A carrier centres two wafers by their rims; this part holds its pads. x and y are from the wafer axis, heights from the carrier's shelf.

- Shelf: 42 mm wide, x 165 to 184, against an upright face. Adjustable ±0.3 mm in y, locked from above by two M3 screws, threads at x 172, y ±16.
- Two pads, 21 x 8 x 2.5 mm, undersides at 0, faces at radius 149.75, ±24°. M2 screws at radius 154.25, 6 mm apart.
- Upper pads' stacks seat at 2.5, |y| above 30: M2.5 screws at x 161.5, y ±35.5 and ±45.5; 2.5 mm pins at ±40.5 and ±57.
- Sensor bracket, 33 mm wide, against x 164: M2 screws at y ±10.5, height 6.
- Wafers pass above 2.5, out to x 151.3.
- Passes a 52 mm window at x 170 to 178, moving 2 mm outward.
- 10.4 N along x, possibly on one pad.
- Drain charge from pads to shelf.
- Cleanroom; 300 a year.

Both pads must keep their places relative to each other, so they sit on one rigid piece, milled from 6061-T6.

The root is 46 mm wide where it passes the window, 3 mm clear on each side. A groove 42.6 mm wide and 1.5 mm deep sits over the 42 mm shelf, and two M3 screws pass through 3.6 mm holes. Both give the ±0.3 mm of setting.

Two wings reach out to the pads. They are 4 mm thick, with their tops level with the pads at 2.5, so wafers pass over them. The thicker root, 10.5 mm, starts at x 157, outside the wafers' path. Each pad lies in a 2.5 mm deep seat. Only 1.5 mm of M2 thread remains below, so pad screws must be tightened lightly.

A 34 mm recess takes the sensor bracket.

The yoke is anodised, but pad seats, stack seats and the shelf's groove stay bare to carry the charge.

The model, in FreeCAD:

```python
"""Wide yoke. z = 0 is its underside, 1.5 below the shelf's top; YOKE_Z and BRACKET_SCREW_Z are heights in the machine."""

from math import cos, radians, sin, tan
import FreeCAD as App
import Part
from FreeCAD import Vector

UP = Vector(0, 0, 1)
DOWN = Vector(0, 0, -1)
RIGHT = Vector(1, 0, 0)
BOTH = (1, -1)
PITCH = {2: 0.4, 2.5: 0.45, 3: 0.5, 4: 0.7, 5: 0.8, 6: 1, 8: 1.25}
DOWEL_FIT = 0.02  # dowels are tight on one side and free on the other
REAM_STOCK = 0.2
LEAD_IN = 0.3
BODY_Y = 150
POCKET_R = 149.75
PAD_L = 21
PAD_W = 8
PAD_T = 2.5
PAD_SCREW_R, PAD_SCREW_PITCH = 4.5, 6  # M2 at 0.1 N m, a quarter of what strips a yoke's wing
YOKE_Z = 120.5
WING_T = 4
ROOT_T = 10.5
GROOVE = 1.5
TIP_R, TIP_OUT, TIP_IN, TIP_CORNER, BACK_CORNER, NECK_R = 151.5, 9, -7.5, 1, 3, 2.5
HEEL_RUN = 2
BACK_STEP = 2
ROOT_X, ROOT_GAP, BAR_X, BAR_W = 157, 17, 164, 46
YOKE_SCREW_X = 172
YOKE_SCREW_Y = 16
CORNER_RELIEF = 3.2
YOKE_PLAY = 0.6  # in its groove and round its screws: a yoke is set sideways until both pads bear on a gauge disc centred on the wafer axis
YOKE_HOLE, YOKE_COUNTERBORE = 3 + YOKE_PLAY, 6.5  # M3: ISO 273 coarse, DIN 974
FINGER_DOWEL_D = 2.5
FINGER_DOWEL_SEAT = 2.2
FINGER_DOWEL_FREE = FINGER_DOWEL_D + DOWEL_FIT
FINGER_DOWEL_SPARE = 0.5  # drilled past the reamer; 0.6 of the wing stays under a 118° drill's point
WIDE = dict(angle=24, back=166, root=30, neck=146, heel=(154, 27.5), seat=(163, -13), screws=[(161.5, 35.5), (161.5, 45.5)], dowels=[(161.5, 40.5), (161.5, 57)])
BRACKET_SCREW_Y, BRACKET_SCREW_Z, BRACKET_THREAD = 10.5, 128, 6
SHELF_W = 42
POST_X = 184


def drill(part, places, diameter, depth, way=DOWN):
    return part.cut([Part.makeCylinder(diameter / 2, depth, Vector(*place), way) for place in places])


def tap_blind(part, places, size, depth, way=DOWN):
    part = drill(part, places, size - PITCH[size], depth + 3 * PITCH[size], way)
    return drill(part, places, size, depth, way)


def ream(part, places, diameter, depth):
    """A fitting hole with a lead-in."""
    part = drill(part, places, diameter, depth)
    return part.cut([Part.makeCone(diameter / 2 + LEAD_IN, diameter / 2, LEAD_IN, Vector(*place), DOWN) for place in places])


def ream_blind(part, places, diameter, depth, spare=1):
    part = drill(part, places, round(diameter - REAM_STOCK, 1), depth + spare)
    return ream(part, places, diameter, depth)


def sunk(size):
    """The depth of a cap screw's counterbore."""
    return size + 0.4


def rounded(points, radii, z=0):
    """A face with these corners, some of them rounded."""
    places = [Vector(x, y, z) for x, y in points]
    bends = []
    for i, corner in enumerate(places):
        radius = radii.get(points[i], 0)
        if not radius:
            bends.append((corner, None, corner))
            continue
        before = (places[i - 1] - corner).normalize()
        after = (places[(i + 1) % len(places)] - corner).normalize()
        half_angle = before.getAngle(after) / 2
        run = radius / tan(half_angle)
        middle = corner + (before + after).normalize() * (radius / sin(half_angle) - radius)
        bends.append((corner + before * run, middle, corner + after * run))
    edges = []
    for i, (start, middle, end) in enumerate(bends):
        edges.append(Part.LineSegment(bends[i - 1][2], start).toShape())
        if middle is not None:
            edges.append(Part.Arc(start, middle, end).toShape())
    return Part.Face(Part.Wire(edges))


def on_pad(hand, radial, along):
    """A point in plan, from its place across and along the pad."""
    a = radians(hand["angle"])
    return radial * cos(a) - along * sin(a), radial * sin(a) + along * cos(a)


def pad_screws(hand):
    return [on_pad(hand, POCKET_R + PAD_SCREW_R, k * PAD_SCREW_PITCH / 2) for k in BOTH]


def tip_outline(hand):
    """From the neck round the tip to the back edge."""
    inner, outer = on_pad(hand, TIP_R, TIP_IN), on_pad(hand, TIP_R, TIP_OUT)
    return [(hand["neck"], inner[1]), inner, outer, (hand["back"] - BACK_CORNER, outer[1]), (hand["back"], outer[1] - BACK_CORNER)]


def pad_seat(part, hand, top):
    back, inner = hand["seat"]
    points = [on_pad(hand, r, t) for r, t in ((back, inner), (back, PAD_L), (TIP_R - PAD_W, PAD_L), (TIP_R - PAD_W, inner))]
    seat = rounded(points, {points[0]: NECK_R}, top)
    part = part.cut(seat.extrude(DOWN * PAD_T))
    return drill(part, [(x, y, top) for x, y in pad_screws(hand)], 2, top)  # M2


hand = WIDE

tip, heel, half = tip_outline(hand), hand["heel"], BAR_W / 2
throat, step = (ROOT_X, heel[1] - HEEL_RUN), [(hand["back"], half + BACK_STEP), (hand["back"] + BACK_STEP, half)]
radii = {point: NECK_R for point in (tip[0], throat, *step)}
radii.update({point: TIP_CORNER for point in (heel, *tip[1:3])})
plan = rounded([(BAR_X, 0), (BAR_X, ROOT_GAP), (ROOT_X, ROOT_GAP), throat, heel, *tip, *step, (POST_X, half), (POST_X, 0)], radii)
part = plan.extrude(UP * ROOT_T)
part = drill(part, [(BAR_X - 1, ROOT_GAP - 1, ROOT_T)], CORNER_RELIEF, ROOT_T)  # corner relief for the sensor bracket
part = part.cut(Part.makeBox(POST_X, BODY_Y, ROOT_T, Vector(0, hand["root"], WING_T)))
part = part.cut(Part.makeBox(ROOT_X, BODY_Y, ROOT_T, Vector(0, 0, WING_T)))
part = part.cut(Part.makeBox(POST_X, (SHELF_W + YOKE_PLAY) / 2, GROOVE))
part = pad_seat(part, hand, WING_T)
part = drill(part, [(x, y, WING_T) for x, y in hand["screws"]], 2.5, WING_T)  # M2.5
part = ream_blind(part, [(x, y, WING_T) for x, y in hand["dowels"]], FINGER_DOWEL_FREE, FINGER_DOWEL_SEAT, FINGER_DOWEL_SPARE)
part = drill(part, [(YOKE_SCREW_X, YOKE_SCREW_Y, ROOT_T)], YOKE_HOLE, ROOT_T)
part = drill(part, [(YOKE_SCREW_X, YOKE_SCREW_Y, ROOT_T)], YOKE_COUNTERBORE, sunk(3))
part = tap_blind(part, [(BAR_X, BRACKET_SCREW_Y, BRACKET_SCREW_Z - YOKE_Z)], 2, BRACKET_THREAD, RIGHT)

result = part.fuse(part.mirror(Vector(0, 0, 0), Vector(0, 1, 0))).removeSplitter()
Part.show(result)
```
